- Sits on a small servo motor in a robot's wrist and drives a spur wheel beside it. Each arm has two such drives: 6,000 gears a year.
- Datum: motor flange face.
- Motor shaft 11 mm, from a 17 mm shoulder at level 4, which the gear sits against, to its end at 20 mm; key 4 × 4 × 10; M4 thread in the end.
- Wheel: 41 teeth, module 1, 20°, at levels 34 to 44, centres 29 mm apart. Ratio 41:17.
- The wheel's lock nut, 25 mm across, turns on the wheel's axis at levels 27.5 to 34.
- A fixed plate begins at level 46, with a 10 mm hole on the gear's axis.
- 1.6 N m continuous, 4 N m peak, up to 5,000 rpm both ways, in grease.

The wheel starts 14 mm beyond the end of the motor shaft, so the gear has to bridge that gap by itself. I make it in one piece: 16MnCr5 bar, turned, hobbed and case-hardened, with a ground bore.

The hub is 20 mm across and ends at 24 mm. It keeps 2.4 mm of steel at the keyway's corners and stays clear of the wheel's nut. A 14 mm neck follows, thinner than the 14.5 mm tooth roots, which gives the hob 10 mm to run out. That calls for a 32 mm hob, which needs 9 mm beside the hub; a 50 mm one needs 11.4 mm and would cut into it.

Seventeen teeth of module 1 run from 34 to 45 mm. They cover the wheel and stop 1 mm short of the plate. Peak tooth force is 4 N m / 8.5 mm = 470 N, or about 156 MPa in bending over 10 mm.

An M4 screw passes right through, and its 7 mm head turns in the plate's 10 mm hole.

The keyway runs into a turned groove, 15.2 mm across from 19 to 22 mm. Without it the keyway would stop square in a blind bore, and the slotting tool would have nowhere to run out. The groove just clears the keyway's corners, which reach 15.14 mm across, and leaves 2.4 mm of hub round it. It also leaves a 2 mm floor between hub and neck, which carries the screw's clamping force: about 7 kN from a fully tightened M4 of class 12.9, or 80 MPa in shear over 88 mm².

CAD program (CadQuery, mm):

```python
"""Wrist input gear."""

import math
import cadquery as cq


def polar(radius, angle):
    return radius * math.cos(math.radians(angle)), radius * math.sin(math.radians(angle))


LEAD_IN = 0.5
BACKLASH = 0.1

# motor shaft and its key
shaft = 11
reach = 20
key_width, key_height, key_sunk = 4, 4, 2.5

# gear
module = 1
teeth = 17
start, end = 34, 45
pressure_angle = math.radians(20)
pitch_radius = module * teeth / 2
tip_radius = pitch_radius + module
root = tip_radius - 2.25 * module

bottom = 4
keyway_depth = shaft / 2 - key_sunk + key_height + 0.3


def half_tooth(radius):
    """Half the angle that a tooth fills at a radius, in radians."""
    here = math.acos(min(pitch_radius * math.cos(pressure_angle) / radius, 1))
    return (
        math.pi / 2 / teeth
        - BACKLASH / 4 / pitch_radius
        + math.tan(pressure_angle) - pressure_angle
        - math.tan(here) + here
    )


def spur_teeth():
    """The waste around the teeth, with a tooth on +x; the flanks carry on past the tips."""
    tip, step = tip_radius + 0.15 * module, 360 / teeth
    radii = [root + (tip - root) * k / 6 for k in range(7)]
    flank = [(r, math.degrees(half_tooth(r))) for r in radii]
    waste = cq.Workplane("XY", origin=(0, 0, start)).circle(tip_radius + 2)
    for k in range(teeth):
        at = k * step
        rising = [polar(r, at - a) for r, a in flank]
        falling = [polar(r, at + a) for r, a in flank[::-1]]
        waste = (
            waste.spline(rising)
            .threePointArc(polar(tip, at), falling[0])
            .spline(falling)
            .threePointArc(polar(root, at + step / 2), polar(root, at + step - flank[0][1]))
        )
    return waste.close().extrude(end - start)


# The half section that the piece is revolved from, with a lead-in on every corner that stands out
outside = [
    (10 - LEAD_IN, bottom), (10, bottom + LEAD_IN),
    (10, 24 - LEAD_IN), (10 - LEAD_IN, 24),
    (7, 24), (7, start),
    (tip_radius - LEAD_IN, start), (tip_radius, start + LEAD_IN),
    (tip_radius, end - LEAD_IN), (tip_radius - LEAD_IN, end),
]
bore = [
    (shaft / 2 + LEAD_IN, bottom), (shaft / 2, bottom + LEAD_IN),
    (shaft / 2, 19 - LEAD_IN), (shaft / 2 + LEAD_IN, 19),
    (7.6, 19), (7.6, 22),  # the keyway's slotting tool runs out in the 15.2 groove
    (2.25 + LEAD_IN, 22), (2.25, 22 + LEAD_IN),
    (2.25, end - LEAD_IN), (2.25 + LEAD_IN, end),
]

gear = (
    cq.Workplane("XZ")
    .polyline(outside + bore[::-1])
    .close()
    .revolve(360, (0, 0, 0), (0, 1, 0))
)
gear = gear.cut(spur_teeth())

keyway = cq.Workplane("XY", origin=(0, 0, bottom)).box(
    keyway_depth, key_width, reach - bottom, centered=(False, True, False)
)
gear = gear.cut(keyway)  # ends inside the groove

result = gear
```
